A small ball bearing, 10 × 15 × 4 mm, carries a roller that guides a sliding bar. I want a stud that fixes the bearing's inner ring to the plastic key below it.

Measure from the key's raised face, where the inner ring stands: z = 0. The key has a 6 mm recess there, 2.2 mm deep, with a 3.4 mm hole on through it for an M3 screw. The inner ring is 11.7 mm outside; the outer ring and the roller must turn freely. A 20 mm plate under the bar slides right across the roller at z 5.7, so stud and screw head both have to stay below that.

With a finger of the tool blocked, the roller takes 36 N sideways. A knock on the bar can add some 20 N of lift. Each tool has ten, which makes 20 a year.

Height decides the form. The bearing's top is at z 4 and the plate passes at 5.7, so an ordinary screw head has no room. I sink a countersunk M3 into the stud and keep the stud's head to 0.5 mm: everything ends at z 4.5, with 1.2 mm to spare.

The head is 11.5 mm across, so it presses on the inner ring and stays off the outer one. The journal is 9.98 mm, a hand fit in the bearing. It starts at z 0.3, not at 0; otherwise the stud could seat on the key and leave the ring unclamped. A normal bearing's ring may be 0.12 mm narrower than 4 mm, so with a start at z 0.1 the ring could still be 0.02 mm loose. Below it a 5.96 mm pilot, 1.9 mm long, centres the stud in its recess, so the side load doesn't rest on the screw in its clearance hole. At 2 mm its end could come within 0.08 mm of the recess's floor. As it is, journal and pilot both keep 0.18 mm from the key even with the narrowest ring.

It is turned from 6061 bar. The load is light, but a plastic head half a millimetre thick would creep under the screw.

The model, in build123d:

```python
"""Roller stud. Clamps a bearing's inner ring to the key; its screw lies sunk in it, clear of the plate that slides across above."""

from build123d import *

CLEAR = {2.2: 2.4, 3: 3.4, 4: 4.5, 5: 5.5, 6: 6.6}
BEARING = {"624": (4, 13, 5, 6.9), "695": (5, 13, 4, 7.6), "MR105": (5, 10, 4, 7), "6700": (10, 15, 4, 11.7),  # bore, outside, width, inner ring
           "6704": (20, 27, 4, 22.3), "6801": (12, 21, 5, 14.9), "6803": (17, 26, 5, 19.9)}
EDGE = 0.3  # lead-in on seats and shaft ends
SLIP = 0.02  # the play of a bearing's seat that goes together by hand
SUNK_HEAD_D = 6.72
POST_SHOULDER_D = 11.5
STUD_HEAD = 0.5
STUD_PILOT = (6, 1.9)
STUD_GAP = 0.3  # from the key's face up to the journal; the bearing's ring may be 0.12 narrower than its nominal width


def section(points, plane=Plane.XZ):
    """A sketch through the given corners."""
    with BuildSketch(plane) as outline:
        with BuildLine():
            Polyline(*points, close=True)
        make_face()
    return outline.sketch


JOURNAL_R = (BEARING["6700"][0] - SLIP) / 2
ROLLER_SEAT_H = BEARING["6700"][2]
STUD_H, STUD_PILOT_R = ROLLER_SEAT_H + STUD_HEAD, STUD_PILOT[0] / 2 - 0.02
STUD_PROFILE = [(STUD_PILOT_R - EDGE, -STUD_PILOT[1]), (STUD_PILOT_R, EDGE - STUD_PILOT[1]), (STUD_PILOT_R, STUD_GAP), (JOURNAL_R - EDGE, STUD_GAP), (JOURNAL_R, STUD_GAP + EDGE),
                (JOURNAL_R, ROLLER_SEAT_H), (POST_SHOULDER_D / 2, ROLLER_SEAT_H), (POST_SHOULDER_D / 2, STUD_H)]

with BuildPart() as stud:
    revolve(section([(0, -STUD_PILOT[1]), *STUD_PROFILE, (0, STUD_H)]), Axis.Z)
    with Locations((0, 0, STUD_H)):
        CounterSinkHole(CLEAR[3] / 2, SUNK_HEAD_D / 2, counter_sink_angle=90)

result = stud.part
```
